Water mist leaves a toy car's tail through this piece, which also clamps the mist disc against its tank.

Datum: centre of the tank's upright front face; distances run outward.

- Tank: ABS. Four 2 mm pins, 1.2 mm proud, stand at 11.5 mm radius on the diagonals.
- Seal: silicone ring, 18.4 mm across, 3.5 mm thick when free, to be squeezed to 3 mm. It holds a 16 mm disc.
- The disc's two thin leads come out at the top of the seal.
- Car's tail: its wall lies from 11.1 to 12.5 mm. The opening is a stretched hexagon, 15 mm wide, 10 mm high, with 4 mm flats, made 0.15 mm larger all round.
- A 3 mm lamp points up from below, 6.1 mm out, its top 5.1 mm under the centre. It should light the plume.
- Drops must run out, not back.
- Tap water, daily use.
- Quantity: 100,000 yearly.

The tank is ABS, so the nozzle is ABS as well and can be welded to it. That keeps the seal squeezed for good without screws. A translucent red grade lets the lamp glow through.

The back is a cup 20.7 mm across, which drops between the four pins with about 0.1 mm to spare. Its pocket is 18.7 mm wide and 3 mm deep, so the seal is squeezed by 0.5 mm when the rim meets the tank. A 2 mm slot at the top lets the leads out.

From the cup a hexagonal snout runs through the tail and ends 0.6 mm proud of it. The bore widens from 5.6 mm at the disc to 7 mm at the mouth, 4° on each side. Its floor therefore falls outward when the car stands level, and drops leave the car. The same taper draws the mould's core.

The part in FreeCAD (millimetres):

```python
"""Nozzle. Z runs outward and Y up; the tank's front face lies at Z = 20, not at the origin.
Its bore widens outward, so that drops run out of the car."""

import math
import FreeCAD as App
import Part
from FreeCAD import Vector

RIB_DRAFT = 0.6
NOSE_TIP = 32.5
SNOUT_W, SNOUT_H = 7.5, 5
TANK_FRONT = 20
TANK_WALL = 1.2
SEAL_D = 18.4
SEAL_T = 3


def sin(a):
    return math.sin(math.radians(a))


def cos(a):
    return math.cos(math.radians(a))


def tan(a):
    return math.tan(math.radians(a))


def polar(r, a):
    return r * cos(a), r * sin(a)


def bearing(p, q):
    return math.degrees(math.atan2(q[1] - p[1], q[0] - p[0]))


def post(x, y, tip, root, d, draft=RIB_DRAFT):
    """A boss or cored hole along Z: d at its tip, growing toward its root."""
    high = abs(root - tip)
    return Part.makeCone(d / 2, d / 2 + high * tan(draft), high, Vector(x, y, tip), Vector(0, 0, root - tip))


def grown(points, by):
    """A polygon with each side moved outward."""
    hand = math.copysign(1, sum(p[0] * q[1] - q[0] * p[1] for p, q in zip(points, points[1:] + points[:1])))
    out = []
    for before, p, after in zip(points[-1:] + points[:-1], points, points[1:] + points[:1]):
        m, n = polar(hand, bearing(before, p) - 90), polar(hand, bearing(p, after) - 90)
        f = by / (1 + m[0] * n[0] + m[1] * n[1])
        out.append((p[0] + f * (m[0] + n[0]), p[1] + f * (m[1] + n[1])))
    return out


def between(points, z, others, other_z):
    """The flat-sided solid between two outlines whose sides are parallel."""
    top, foot = [Vector(*p, z) for p in points], [Vector(*p, other_z) for p in others]
    sides = [[top[k - 1], top[k], foot[k], foot[k - 1]] for k in range(len(top))]
    faces = [Part.Face(Part.makePolygon(corners + corners[:1])) for corners in (top, foot, *sides)]
    return Part.makeSolid(Part.makeShell(faces))


def pad(points, tip, root, draft=RIB_DRAFT):
    """A flat-sided pad or pocket along Z: the outline at its tip, growing toward its root."""
    return between(points, tip, grown(points, abs(root - tip) * tan(draft)), root)


def rib(x0, x1, y0, y1, tip, root):
    return pad([(x0, y0), (x1, y0), (x1, y1), (x0, y1)], tip, root)


def snout_outline():
    return [(SNOUT_W, 0), (2, SNOUT_H), (-2, SNOUT_H), (-SNOUT_W, 0), (-2, -SNOUT_H), (2, -SNOUT_H)]


def snout(root):
    """The stretched hexagon that shows in the car's tail, along Z."""
    return pad(snout_outline(), NOSE_TIP + 0.6, root)


front = TANK_FRONT + SEAL_T
nozzle = post(0, 0, front + TANK_WALL, TANK_FRONT, SEAL_D + 2.3).fuse(snout(front + 1)).removeSplitter()
nozzle = nozzle.cut(post(0, 0, front, TANK_FRONT, SEAL_D + 0.3))
nozzle = nozzle.cut(post(0, 0, front, NOSE_TIP + 1, 5.6, 4))
nozzle = nozzle.cut(rib(-1, 1, SEAL_D / 2 - 1, SEAL_D, front - 0.1, TANK_FRONT - 1))      # way out for the disc's leads

result = nozzle
Part.show(result)
```
